Design the thumb latch that holds a drone's folding arm open.

- Datum: hinge centre, x outward along the arm, y toward the fold pin, which is at (0, 32).
- It pivots on a 4 mm pin at (38, -38), between lugs 16 mm apart.
- It catches a 10 mm steel sleeve at (-4, -35), and must snap over it when the arm swings open.
- Pull on the sleeve: up to 2.2 kN. Vibration must not work it loose.
- A 9 mm coil spring at x = 58 stands on a seat at y = -30 and is 13 mm long when fitted.
- From x = 68 to 90 a locking block comes under the handle; the block's face toward the handle is at y = -42.7.
- The arm's end plate, at x = 12 to 18, reaches to y = -31.
- A sensor's face at (-17.5, -34) must feel a 4 x 8 mm magnet only when the latch is home.
- Spray, dust, gloves. 180,000 a year.

At this number the latch is die-cast in A380, parted on its middle plane with 2 degrees of draft. Only the pivot and the magnet's hole are drilled.

The hook's face is undercut by 6 degrees, so the pull draws it further on. Its nose is a ramp that rides over the sleeve. The tip overlaps the sleeve by 8 mm; at 47 mm from the pivot, a lift of 12 degrees lowers it by nearly 10 mm and clears it.

Beside the hook the pull runs about 12 mm from the middle of the shank, so the shank bends. It is 14 mm deep and 15 mm wide, an I-section with flanges of 3.5 and 5.5 mm, the thicker one on the side in tension. The stress is near 70 MPa; A380 yields at about 160.

A heel rests on the arm's end plate while the arm is folded, and keeps the ramp in the sleeve's way. The handle runs out to x = 104 for a gloved thumb. The magnet sits in the hook itself, so it reaches the sensor only with the hook home.

CAD program (CadQuery, mm):

```python
"""Latch."""

import math
import cadquery as cq

DRAFT = 2
PLATE_X = 15
PLATE_HALF = 31
GLUE_GAP = 0.1
CATCH = (-4, -35)
CATCH_D = 10
LATCH_PIVOT = (38, -38)
LATCH_PIN_D = 4
LATCH_HALF = 7.5
LATCH_END = 104
LATCH_SHANK = 14
HOOK_UNDERCUT = 6
HOOK_R, SHANK_FLANGES = 4.5, (3.5, 5.5)
SPRING_X = 58
SPRING_SEAT = -30
SPRING_L = 13
LOCK_MAGNET = (-13.6, -40.5)
MAGNET_D = 4
MAGNET_L = 8


def cos(a):
    return math.cos(math.radians(a))


def tan(a):
    return math.tan(math.radians(a))


def outline(points, z, inset=0):
    """A counterclockwise polygon at height z, moved inward by the inset; the third number rounds that corner."""
    corners = []
    for i, (x, y, r) in enumerate(points):
        before, after = points[i - 1], points[(i + 1) % len(points)]
        a = cq.Vector(x - before[0], y - before[1]).normalized()
        b = cq.Vector(after[0] - x, after[1] - y).normalized()
        shift = inset / (1 + a.dot(b))
        corner = cq.Vector(x - (a.y + b.y) * shift, y + (a.x + b.x) * shift, z)
        # outer corners get tighter, inner corners wider
        corners.append((corner, r - inset if a.cross(b).z > 0 else r + inset))

    face = cq.Face.makeFromWires(cq.Wire.makePolygon([c for c, _ in corners], close=True))
    for corner, r in corners:
        vertex = min(face.Vertices(), key=lambda v: (v.Center() - corner).Length)
        face = face.fillet2D(r, [vertex])
    return face.outerWire()


def pad(points, z0, z1, draft):
    """A prism on an outline from z0 to z1, narrowing by the draft."""
    ends = [outline(points, z0), outline(points, z1, abs(z1 - z0) * tan(draft))]
    return cq.Workplane(obj=cq.Solid.makeLoft(ends, True))


def core(at, d, z0, z1, draft=DRAFT):
    """A round core, d across at z0 and narrowing down to z1."""
    h = z0 - z1
    return cq.Workplane(
        obj=cq.Solid.makeCone(d / 2, d / 2 - h * tan(draft), h, cq.Vector(*at, z0), cq.Vector(0, 0, -1))
    )


def drill(body, holes):
    """Cuts holes with their drill points, down from the top of the latch."""
    for at, d, depth in holes:
        bottom = LATCH_HALF - depth
        tool = (
            cq.Workplane("XZ", origin=(*at, 0))
            .polyline([(0, LATCH_HALF), (d / 2, LATCH_HALF), (d / 2, bottom), (0, bottom - 0.3 * d)])
            .close()
            .revolve(360, (0, 0, 0), (0, 1, 0))
        )
        body = body.cut(tool)
    return body


# place, diameter, depth
LATCH_HOLES = [
    (LATCH_PIVOT, LATCH_PIN_D + 0.1, 2 * LATCH_HALF + 2),
    (LOCK_MAGNET, MAGNET_D + GLUE_GAP, MAGNET_L),
]


def latch_casting():
    """A hook with a lead-in ramp at one end and a thumb handle at the other. The hook is undercut, so that a load draws it shut.
    While the arm is folded, a heel rests on the arm's end plate and keeps the ramp in the sleeve's way."""
    (cx, cy), (px, py), under = CATCH, LATCH_PIVOT, SPRING_SEAT - SPRING_L
    face = lambda y: cx - CATCH_D / 2 / cos(HOOK_UNDERCUT) + (y - cy) * tan(HOOK_UNDERCUT)
    tip, rest, heel = cy + 3, cy - CATCH_D / 2, -PLATE_HALF - 0.7
    back, nose = rest - LATCH_SHANK, face(cy) - 10
    side = [
        (face(tip), tip, 0.6), (face(tip) - 2, tip, 0.8), (nose, rest - 0.5, 1), (nose + 3, back, 6),
        (px, back, 20), (SPRING_X, under - 5, 20), (LATCH_END, under - 5, 1.2), (LATCH_END, under - 1.5, 1.2),
        (SPRING_X + 10, under, 5), (px + 11, under, 2), (px + 4, py + 5, 3), (px - 4, py + 5, 3),
        (px - 13, rest + 1, 4), (PLATE_X + 3, heel, 1), (PLATE_X - 2, heel, 1),
        (PLATE_X - 8, rest, HOOK_R), (face(rest), rest, HOOK_R),
    ]
    low, high = back + SHANK_FLANGES[0], rest - SHANK_FLANGES[1]
    web = [
        (cx - 9, low, 2), (px + 2, low, 5), (px + 10, high - 2.5, 1), (px + 10, high, 1),
        (px + 4, high + 2, 5), (PLATE_X + 6, high + 2, 10), (PLATE_X - 6, high, 10), (cx - 9, high, 2),
    ]
    half = (
        pad(side, 0, LATCH_HALF, DRAFT)
        .cut(pad(web, LATCH_HALF, 2, 3))
        .cut(core((PLATE_X + 1, rest + 2), 6.5, LATCH_HALF, 2, 3))
        .cut(core(LATCH_PIVOT, LATCH_PIN_D - 0.6, LATCH_HALF, 0))
        .cut(core(LOCK_MAGNET, MAGNET_D - 0.6, LATCH_HALF, 0))
    )
    spring_post = (
        cq.Workplane("XY", origin=(SPRING_X, 0, 0))
        .polyline([(0, under - 1), (2.8, under - 1), (2.4, under + 3.3), (0, under + 3.6)])
        .close()
        .revolve(360, (0, 0, 0), (0, 1, 0))
    )
    return half.mirror("XY", union=True).union(spring_post)


result = drill(latch_casting(), LATCH_HOLES)
```
